The wheel turns a hollow shaft that runs down a robot's forearm. Zero is the end of a sleeve on that shaft, against which the wheel bears; all distances go to the rear from there.

- The shaft has an involute spline, module 0.8 with 48 teeth, 40 mm across, and ends at 20. A circlip, 47 mm over its lugs, holds the wheel from behind at 15.
- The driving pinion has 22 teeth of module 2, lies from 14 to 29, and is 62 mm off centre.
- A housing wall, 16 mm thick, reaches back to 8, with a 54 mm hole round the shaft.
- Behind, another wheel, turning at its own speed, begins at 31; its 44 mm hub reaches forward to 21.

Peak torque 87 Nm, both ways, in grease. Make 150 a year.

With 62 mm between centres the wheel has 40 teeth, 84 mm over the tips, and takes the pinion's full 15 mm of width.

The trouble is room along the shaft: the spline lies in front of the teeth, and the circlip and the other wheel's hub need the space inside them. So the wheel is a cup. A 54 mm recess, 14 mm deep, clears that hub by 5 mm all round, and a 6 mm web joins the rim to the hub. Where it meets the rim, 4.1 mm of metal is left between the recess's corner and the step outside; the peak torque shears it at only 4 MPa. The hub narrows to 50 mm through the wall's hole and holds 15 mm of spline.

The teeth carry 2,180 N and must be hard. Case hardening the whole piece would warp the broached spline, which can't readily be ground afterwards. I use 42CrMo4, tough as supplied, and induction harden only the teeth. The spline sees under 10 MPa and needs no hardening. The rim is 10.5 mm thick under the teeth.

The model, in CadQuery:

```python
"""Drive wheel 5. z runs forward along the shaft, and the brief's zero, the end of the sleeve, is at z = 74."""

import math
import cadquery as cq


def polar(radius, angle):
    return radius * math.cos(math.radians(angle)), radius * math.sin(math.radians(angle))


def top(z):
    return cq.Workplane("XY", origin=(0, 0, z))


LEAD_IN = 0.5


class Gear:
    def __init__(self, module, teeth, z0, z1, backlash=0.05):
        self.module = module
        self.teeth = teeth
        self.z0 = z0
        self.z1 = z1
        self.backlash = backlash  # off each tooth

    @property
    def radius(self):
        return self.module * self.teeth / 2

    @property
    def tip_d(self):
        return self.module * (self.teeth + 2)


class Spline:
    """Involute teeth on a shaft. They stay under its next whole diameter, and a hub is broached to fit their flanks."""

    def __init__(self, module, teeth):
        self.module = module
        self.teeth = teeth

    @property
    def d(self):
        return self.module * (self.teeth + 2)

    @property
    def hub_d(self):
        return self.module * (self.teeth - 1.75)


ADJUSTED = 0.07
LID_Z = 66
WHEEL_5 = Gear(2, 40, 45, 60, ADJUSTED)
WHEEL_5_RECESS = WHEEL_5.z1 - 1
WHEEL_5_END = 74
OUTER_SPLINE = Spline(0.8, 48)


def half_tooth(module, teeth, radius, backlash):
    """Half the angle of an involute tooth at that radius."""
    pitch, lean = module * teeth / 2, math.radians(20)
    roll = math.acos(min(pitch * math.cos(lean) / radius, 1))
    return math.degrees((math.pi * module / 2 - backlash) / (2 * pitch) + math.tan(lean) - lean - math.tan(roll) + roll)


def tooth_outline(sketch, gear, tip=1.0, root=1.25):
    """A spur gear with a tooth on +x."""
    low, high = gear.radius - root * gear.module, gear.radius + tip * gear.module
    start = max(low, gear.radius * math.cos(math.radians(20)))
    middle = (start + high) / 2
    foot, waist, crest = (half_tooth(gear.module, gear.teeth, r, gear.backlash) for r in (start, middle, high))
    pitch = 360 / gear.teeth
    sketch = sketch.moveTo(*polar(low, -foot))
    for at in (k * pitch for k in range(gear.teeth)):
        if start > low:
            sketch = sketch.lineTo(*polar(start, at - foot))
        sketch = (
            sketch.threePointArc(polar(middle, at - waist), polar(high, at - crest))
            .threePointArc(polar(high, at), polar(high, at + crest))
            .threePointArc(polar(middle, at + waist), polar(start, at + foot))
        )
        if start > low:
            sketch = sketch.lineTo(*polar(low, at + foot))
        sketch = sketch.lineTo(*polar(low, at + pitch - foot))
    return sketch.close()


def spline_section(spline):
    """The broach of a hub, with a tooth on +x."""
    low, high = spline.hub_d / 2 - 0.1, spline.d / 2 - 0.02
    flank = [(r, half_tooth(spline.module, spline.teeth, r, 0)) for r in (low, (low + high) / 2, high)]
    tooth = [*((r, -half) for r, half in flank), *flank[::-1]]
    return [polar(r, 360 * k / spline.teeth + half) for k in range(spline.teeth) for r, half in tooth]


gear = WHEEL_5
spline = OUTER_SPLINE
tip_r, shoulder_r, hub_r = gear.tip_d / 2, 62 / 2, 50 / 2
recess_r, bore_r = 54 / 2, spline.hub_d / 2

# (radius, z) all round, with the square outer edges chamfered
blank = [
    (recess_r + LEAD_IN, gear.z0),
    (tip_r - LEAD_IN, gear.z0),
    (tip_r, gear.z0 + LEAD_IN),
    (tip_r, gear.z1 - LEAD_IN),
    (tip_r - LEAD_IN, gear.z1),
    (shoulder_r, gear.z1),
    (shoulder_r, LID_Z - 1 - LEAD_IN),
    (shoulder_r - LEAD_IN, LID_Z - 1),
    (hub_r, LID_Z - 1),
    (hub_r, WHEEL_5_END - LEAD_IN),
    (hub_r - LEAD_IN, WHEEL_5_END),
    (bore_r + LEAD_IN, WHEEL_5_END),
    (bore_r, WHEEL_5_END - LEAD_IN),
    (bore_r, WHEEL_5_RECESS + LEAD_IN),
    (bore_r + LEAD_IN, WHEEL_5_RECESS),
    (recess_r, WHEEL_5_RECESS),
    (recess_r, gear.z0 + LEAD_IN),
]
wheel = cq.Workplane("XZ").polyline(blank).close().revolve(360, (0, 0), (0, 1))

gaps = tooth_outline(top(gear.z0).circle(gear.tip_d / 2 + 1), gear, tip=1.1).extrude(gear.z1 - gear.z0)
broach = top(gear.z0).polyline(spline_section(spline)).close().extrude(WHEEL_5_END - gear.z0)

result = wheel.cut(gaps).cut(broach)
```
